Needed: the upper housing of a micro servo, which also carries its mounting. Datum: middle of the footprint on the mounting face, z up.

- Sits on a 21.5 × 11.6 case whose locating lip rises 0.4, 0.86 in from the edge.
- Mounting screws up to 1.7, 27 apart on the centre line.
- Output gear at x -4.85: wheel 9.76 across up to z 5.93, thrust collar 5.4 across up to z 5.99, journal 3.95 up to z 8.3.
- Its stop lug spans radius 3 to 4 and 44°, reaches z 7.23, points to -x at centre, and must stop at ±95° under 34 N.
- Idler at x 1.15: wheel 9.78 across up to z 1.88, pinion 3.68 up to z 6.0.
- Its 1.0 pin ends at z 7.15 and presses sideways with 21 N; a 1.2 × 1.4 screw closes the bore, head at z 8.8.
- Two 1.0 case screws at (9.55, -4.6) and (-9.55, 4.6) reach z 2.2.
- Journal load 34 N. Yearly: 300,000.

Two gear axes, 6.0 mm apart, give the cover its shape: a full-width tower over the output and a 5.8 mm lobe over the pin. It is moulded in PA6, which fills the 0.7 mm walls beside the wheels.

The journal runs directly in a 3.99 mm bore, about 2.1 mm long: 34 / (3.95 × 2.1) = 4 MPa, so no separate bearing is needed. The pin's seat is 1.01 mm wide and bears over 0.9 mm: 21 / (1.0 × 0.9) = 23 MPa. Its boss stands on four ribs inside the lobe, which support it without a solid lump. The closing screw forms its thread in the same bore.

A ring-shaped track in the tower takes the lug. Two ribs, 16° wide or about 1 mm at the lug, end its travel.

The ears are 1.2 mm thick with 1.9 mm holes, and taper toward their tips. Their underside is the parting plane, so the mounting face has no step. The case screws form threads in 0.8 mm pilots.

The model, in build123d:

```python
"""Top cover. z = 0 is the servo's underside, so the mounting face lies at z = 14.5."""

import math
from build123d import *

LENGTH, WIDTH, CORNER_R, EDGE_R = 21.5, 11.6, 0.9, 0.5
Z_TOP_SEAM = 14.5
Z_SHOULDER = 19.5
Z_TOWER = 22.7
Z_SPLINE = 25.3
TOWER_D = WIDTH - 0.12  # flush with the drafted sides at the shoulder
LOBE_D, TOWER_EDGE_R, CREASE_R = 5.8, 1.0, 0.3
BEAD_D, BEAD_H, PIP_D, PIP_H = 4.8, 0.1, 2.2, 0.6
EAR_SPAN, EAR_ROOT_W, EAR_TIP_W, EAR_T, EAR_CORNER_R, EAR_EDGE_R = 30.4, 10.3, 8.2, 1.2, 0.9, 0.2
EAR_HOLE_D, EAR_HOLE_PITCH = 1.9, 27.0
RELIEF = 2.4
WALL, DRAFT = 0.8, 0.5
SLOPE = math.tan(math.radians(DRAFT))
STAGE_4 = (0.4, 7, 23, 0.15, (0.95, 0.85), (0.85, 0.75))


def centres(stage):
    return stage[0] * (stage[1] + stage[2]) / 2


X_OUT = -4.85
X_PIN = X_OUT + centres(STAGE_4)
Z_DECK = 12.0
PAD_H = 0.26
FLOAT, SHAFT_FLOAT = 0.06, 0.07  # at each face on the gear pin, and on the sensor shaft
WHEEL_GAP = 0.38
OUT_GAP = 0.25
THRUST_H = 0.06
A_FACE, B_FACE, C_FACE, OUT_FACE = 0.6, 0.8, 1.9, 3.8
Z_A = Z_DECK + PAD_H + FLOAT
Z_B = Z_A + A_FACE + WHEEL_GAP
Z_C = Z_B + B_FACE + WHEEL_GAP
Z_OUT = Z_C + C_FACE + OUT_GAP
Z_THRUST = Z_OUT + OUT_FACE + THRUST_H + SHAFT_FLOAT
PIN_CHAMFER = 0.1
PIN_SEAT_D = 1.01
JOURNAL_D, JOURNAL_PLAY = 3.95, 0.04
LUG_ANGLE = 44
TRAVEL = 95
STOP_ANGLE = 16
GEAR_ROOM_R, PINION_ROOM_R, TRACK_IN_R, TRACK_OUT_R, PIN_BOSS_R = 5.1, 2.2, 2.75, 4.6, 1.15
COLUMN_R = 1.2
INNER_R = 0.22
SCREW_X, SCREW_Y = LENGTH / 2 - RELIEF / 2, WIDTH / 2 - RELIEF / 2
SCREW_PLACES = [(SCREW_X, -SCREW_Y), (-SCREW_X, SCREW_Y)]
SCREW_PILOT_D = 0.8
SCREW_PILOT_DEPTH = 3.6
UP = (Align.CENTER, Align.CENTER, Align.MIN)


def polar(radius, degrees):
    return radius * math.cos(math.radians(degrees)), radius * math.sin(math.radians(degrees))


def outline(inset=0.0, corner=None):
    """The case's plan, drawn in by inset."""
    with BuildSketch() as plan:
        RectangleRounded(LENGTH - 2 * inset, WIDTH - 2 * inset, corner or max(CORNER_R - inset, 0.3))
    return plan.sketch


def sector(inner_r, outer_r, start, end):
    with BuildSketch() as piece:
        with BuildLine():
            for radius in (inner_r, outer_r):
                CenterArc((0, 0), radius, start, end - start)
            for angle in (start, end):
                Line(polar(inner_r, angle), polar(outer_r, angle))
        make_face()
    return piece.sketch


def at_height(z, sketch, x=0.0):
    return Pos(x, 0, z) * sketch


def drafted(radius, height, mode=Mode.ADD):
    """A round boss or pocket that narrows upward by the draft."""
    return Cone(radius, radius - height * SLOPE, height, align=UP, mode=mode)


def room(inset, z_mouth, z_floor):
    """The hollow of a case part, drafted from its mouth, less the two screw columns."""
    depth = z_floor - z_mouth
    with BuildPart() as hollow:
        extrude(at_height(z_mouth, outline(inset)), depth, taper=DRAFT)
        fillet(hollow.edges().group_by(Axis.Z)[-1 if depth > 0 else 0], INNER_R)
        with Locations(*[Location((x, y, z_mouth), (0 if depth > 0 else 180, 0, 0)) for x, y in SCREW_PLACES]):
            Cone(COLUMN_R, COLUMN_R + abs(depth) * SLOPE, abs(depth), align=UP, mode=Mode.SUBTRACT)
    return hollow.part


z_inside, z_roof, lobe_room_r = Z_SHOULDER - WALL, Z_TOWER - WALL, LOBE_D / 2 - WALL
with BuildPart() as towers:
    for x, diameter, turn in ((X_OUT, TOWER_D, 0), (X_PIN, LOBE_D, 180)):
        with Locations(Location((x, 0, z_inside), (0, 0, turn))):
            drafted(diameter / 2, Z_TOWER - z_inside)
    fillet([e for e in towers.edges() if e.bounding_box().size.Z > WALL and abs(e.center().Y) > WALL], CREASE_R)
    fillet(towers.edges().group_by(Axis.Z)[-1], TOWER_EDGE_R)
with BuildPart() as ears:
    with BuildSketch(Plane.XY.offset(Z_TOP_SEAM)) as plan:
        half = [(LENGTH / 2 - WALL / 2, EAR_ROOT_W / 2), (EAR_SPAN / 2, EAR_TIP_W / 2)]
        side = half + [(x, -y) for x, y in half[::-1]]
        Polygon(*(side + [(-x, -y) for x, y in side])[::-1], align=None)
        fillet([v for v in plan.vertices() if abs(v.X) > LENGTH / 2], EAR_CORNER_R)
    extrude(amount=EAR_T)
    fillet(ears.edges().group_by(Axis.Z)[-1], EAR_EDGE_R)
    with Locations(*[(way * EAR_HOLE_PITCH / 2, 0, Z_TOP_SEAM + EAR_T) for way in (-1, 1)]):
        Hole(EAR_HOLE_D / 2)
with BuildSketch() as track:
    Circle(TRACK_OUT_R)
    Circle(TRACK_IN_R, mode=Mode.SUBTRACT)
    stop = 180 - TRAVEL - LUG_ANGLE / 2
    for start in (stop - STOP_ANGLE, -stop):
        add(sector(TRACK_IN_R / 2, GEAR_ROOM_R, start, start + STOP_ANGLE), mode=Mode.SUBTRACT)
    # The pin's boss stands free in the lesser lobe, on four ribs
    with Locations((X_PIN - X_OUT, 0)):
        Circle(lobe_room_r)
        Circle(PIN_BOSS_R, mode=Mode.SUBTRACT)
        Rectangle(TOWER_D, WALL, mode=Mode.SUBTRACT)
        Rectangle(WALL, LOBE_D, mode=Mode.SUBTRACT)

with BuildPart() as cover:
    extrude(at_height(Z_TOP_SEAM, outline()), Z_SHOULDER - Z_TOP_SEAM, taper=DRAFT)
    fillet(cover.edges().group_by(Axis.Z)[-1], EDGE_R)
    add([towers.part, ears.part])
    with Locations((X_OUT, 0, Z_TOWER)):
        Cone(BEAD_D / 2, BEAD_D / 2 - BEAD_H, BEAD_H, align=UP)
    with Locations((X_PIN, 0, Z_TOWER)):
        drafted(PIP_D / 2, PIP_H)
    # Gear room, scooped out round both axles
    add(room(WALL, Z_TOP_SEAM, z_inside), mode=Mode.SUBTRACT)
    for x, radius, top in ((X_OUT, GEAR_ROOM_R, Z_THRUST), (X_PIN, GEAR_ROOM_R, z_inside), (X_PIN, PINION_ROOM_R, Z_THRUST)):
        with Locations((x, 0, Z_TOP_SEAM)):
            drafted(radius, top - Z_TOP_SEAM, Mode.SUBTRACT)
    # Track of the stop lug, ended by two ribs
    extrude(at_height(Z_THRUST, track.sketch, X_OUT), z_roof - Z_THRUST, mode=Mode.SUBTRACT)
    # Pilot holes of the case screws
    with Locations(*[(x, y, Z_TOP_SEAM) for x, y in SCREW_PLACES]):
        Cylinder(SCREW_PILOT_D / 2, SCREW_PILOT_DEPTH, align=UP, mode=Mode.SUBTRACT)
    # Bores of the output journal and of the gear pin, each with a lead-in
    for x, diameter in ((X_OUT, JOURNAL_D + JOURNAL_PLAY), (X_PIN, PIN_SEAT_D)):
        with Locations((x, 0, Z_THRUST)):
            Cylinder(diameter / 2, Z_SPLINE - Z_THRUST, align=UP, mode=Mode.SUBTRACT)
            Cone(diameter / 2 + PIN_CHAMFER, diameter / 2, PIN_CHAMFER, align=UP, mode=Mode.SUBTRACT)

result = cover.part
```
